A robot's wrist has two toothed-belt drives, both 1:1, and one pulley design has to serve all four ends.

- Belts: 8 mm pitch, H8M profile, 25 mm wide. Lengths are 880 mm at 296 mm centres and 840 mm at 276 mm.
- Datum: the outer face of a 6205 bearing's inner ring, which the pulley may touch only inside 31 mm diameter.
- Shaft: 25 mm, ending at 40.5 mm. Its 8 × 7 × 22 mm key sits 4 mm deep, centred at 24 mm.
- A 100 mm washer and an M8 screw in the shaft's end clamp the pulley.
- Belt's middle: 27 mm from the datum.
- Screw heads round the bearing reach 8 mm high, outside 99 mm diameter.
- Peak torque 96 N m; up to 3,500 rpm; dry.
- 240 a year.

Both belts give the same tooth count: (880 − 2 × 296) / 8 = 36, and (840 − 2 × 276) / 8 = 36. The outside is 90.3 mm.

The toothed face runs from 13 to 41 mm, so a 25 mm belt has 3 mm of side play. It ends 0.5 mm beyond the shaft, so the washer clamps the pulley and also serves as the outer flange. The belt goes on before the washer. The inner flange is 100 mm across and starts at 10 mm, 2 mm above the screw heads.

A 31 mm land, 1.5 mm high, touches the inner ring alone. The 42 mm hub behind it leaves 5.2 mm over the keyway.

At 96 N m the key presses with 7.7 kN on about 3 × 14 mm, or 183 MPa. That calls for 7075-T6 among the aluminiums. The blank is turned, then the grooves are milled and the keyway broached.

The model, in CadQuery:

```python
"""Pulley."""

import math
import cadquery as cq


def polar(r, angle):
    return r * math.cos(math.radians(angle)), r * math.sin(math.radians(angle))


BORE = 25
KEY = (8, 7, 4)  # DIN 6885 key: width, height, seat
KEY_ROOM = 0.3  # over a key's back
PULLEY_TEETH = 36
PULLEY_D = 90.3
PULLEY_FACE = (13, 41)
GROOVE_DEPTH, GROOVE_ROOT, GROOVE_TIP, GROOVE_FLANK = 3.6, 2.6, 0.9, 7  # the two radii, and degrees
PULLEY_HUB, PULLEY_LAND = 42, (31, 1.5)  # the land bears on the inner ring alone, and the keyway runs right through it
FLANGE_D, FLANGE_BOTTOM = 100, 10
CHAMFER = 0.5


def groove_side():
    """One side of a pulley's groove on +x: its bottom, both ends of the flank, the middle of the tip's radius, and where that radius meets the rim."""
    bottom = cq.Vector(PULLEY_D / 2 - GROOVE_DEPTH, 0)
    along, across = cq.Vector(*polar(1, GROOVE_FLANK)), cq.Vector(*polar(1, GROOVE_FLANK + 90))
    low = bottom + cq.Vector(GROOVE_ROOT, 0) + across * GROOVE_ROOT
    beside = low + across * GROOVE_TIP
    flank = along * (math.sqrt((PULLEY_D / 2 - GROOVE_TIP) ** 2 - beside.dot(across) ** 2) - beside.dot(along))
    center = beside + flank
    outward = center.normalized()
    middle = center + (outward - across).normalized() * GROOVE_TIP
    return [(p.x, p.y) for p in (bottom, low, low + flank, middle, outward * (PULLEY_D / 2))]


def across_x(point):
    return point[0], -point[1]


bore, land, hub, flange = BORE / 2, PULLEY_LAND[0] / 2, PULLEY_HUB / 2, FLANGE_D / 2
pulley = (
    cq.Workplane("XZ")
    .polyline([
        (bore + CHAMFER, 0),
        (land, 0),
        (land, PULLEY_LAND[1]),
        (hub - CHAMFER, PULLEY_LAND[1]),
        (hub, PULLEY_LAND[1] + CHAMFER),
        (hub, FLANGE_BOTTOM),
        (flange - CHAMFER, FLANGE_BOTTOM),
        (flange, FLANGE_BOTTOM + CHAMFER),
        (flange, PULLEY_FACE[0] - CHAMFER),
        (flange - CHAMFER, PULLEY_FACE[0]),
        (PULLEY_D / 2, PULLEY_FACE[0]),
        (PULLEY_D / 2, PULLEY_FACE[1]),
        (bore + CHAMFER, PULLEY_FACE[1]),
        (bore, PULLEY_FACE[1] - CHAMFER),
        (bore, CHAMFER),
    ])
    .close()
    .revolve(360, (0, 0), (0, 1))
)

bottom, low, high, middle, rim = groove_side()
gap = (
    cq.Workplane("XY", origin=(0, 0, PULLEY_FACE[0]))
    .moveTo(rim[0] + 2, -rim[1])
    .lineTo(*across_x(rim))
    .threePointArc(across_x(middle), across_x(high))
    .lineTo(*across_x(low))
    .threePointArc(bottom, low)
    .lineTo(*high)
    .threePointArc(middle, rim)
    .lineTo(rim[0] + 2, rim[1])
    .close()
    .extrude(PULLEY_FACE[1] - PULLEY_FACE[0])
)
gaps = (
    cq.Workplane("XY")
    .polarArray(0, 0, 360, PULLEY_TEETH)
    .eachpoint(lambda loc: gap.val().moved(loc))
)
pulley = pulley.cut(gaps)

key_width, key_height, key_seat = KEY
keyway_top = bore - key_seat + key_height + KEY_ROOM
keyway = cq.Workplane("XY").box(keyway_top, key_width, PULLEY_FACE[1], centered=(False, True, False))

result = pulley.cut(keyway)
```
